Two lead-acid batteries stand side by side in a mower's electrical box and must stay put on slopes of 40 degrees, where together they push with 54 N in any direction. Each is 99 mm wide, 151 long and 98 high and weighs 4.3 kg; the gap between them is 6.4 mm. Taking the middle of that gap at the batteries' top as the datum, an M6 bolt comes down there into a nut in the floor. The terminals, 12 mm across and 5 high, lie in a row 62 mm to one side of the datum along the batteries' length. The box is damp at times, and one is needed for each of 600 machines a year.

One bolt has to hold two batteries, so a strap lies across both tops and the bolt pulls it down in the middle. It is 3 mm S235, laser-cut, bent twice and painted.

- **Ends:** they turn down as ears that reach 17 mm below the batteries' tops and stop them from sliding apart. The inside length is 211.4 mm over batteries that take up 204.4. The 3.5 mm at each end clears the 3 mm bend radius, so the strap lies flat.
- **Width:** 36 mm, which keeps its edge 38 mm from the terminals, so that it can't short them.
- **Hole:** 6.6 mm, for the M6 bolt.
- **Lengthwise hold:** friction does this. At a coefficient of 0.3, 54 N needs 180 N of pressure, which an M6 bolt gives easily.

The part in CadQuery (millimetres):

```python
"""Battery clamp."""

import cadquery as cq

CLEAR = {3: 3.4, 4: 4.5, 5: 5.5, 6: 6.6, 8: 9, 10: 11, 12: 13, 20: 20.5}  # clearance holes
STRIP, STRIP_R = 3, 3  # the strap's thickness and inside bend radius
BATTERY_W = 99
BATTERY_GAP = 6.4
CLAMP_W, CLAMP_EAR = 36, 20

half = BATTERY_W + BATTERY_GAP / 2 + STRIP + 3.5
ear_ends = cq.Workplane("XY", origin=(0, 0, STRIP - CLAMP_EAR))
inside = (
    ear_ends.box(2 * (half - STRIP), CLAMP_W, CLAMP_EAR - STRIP, centered=(True, True, False))
    .edges("|Y and >Z")
    .fillet(STRIP_R)
)
clamp = (
    ear_ends.box(2 * half, CLAMP_W, CLAMP_EAR, centered=(True, True, False))
    .edges("|Y and >Z")
    .fillet(STRIP_R + STRIP)
    .cut(inside)
    .faces(">Z")
    .workplane(origin=(0, 0, STRIP))
    .hole(CLEAR[6])
)

result = clamp
```
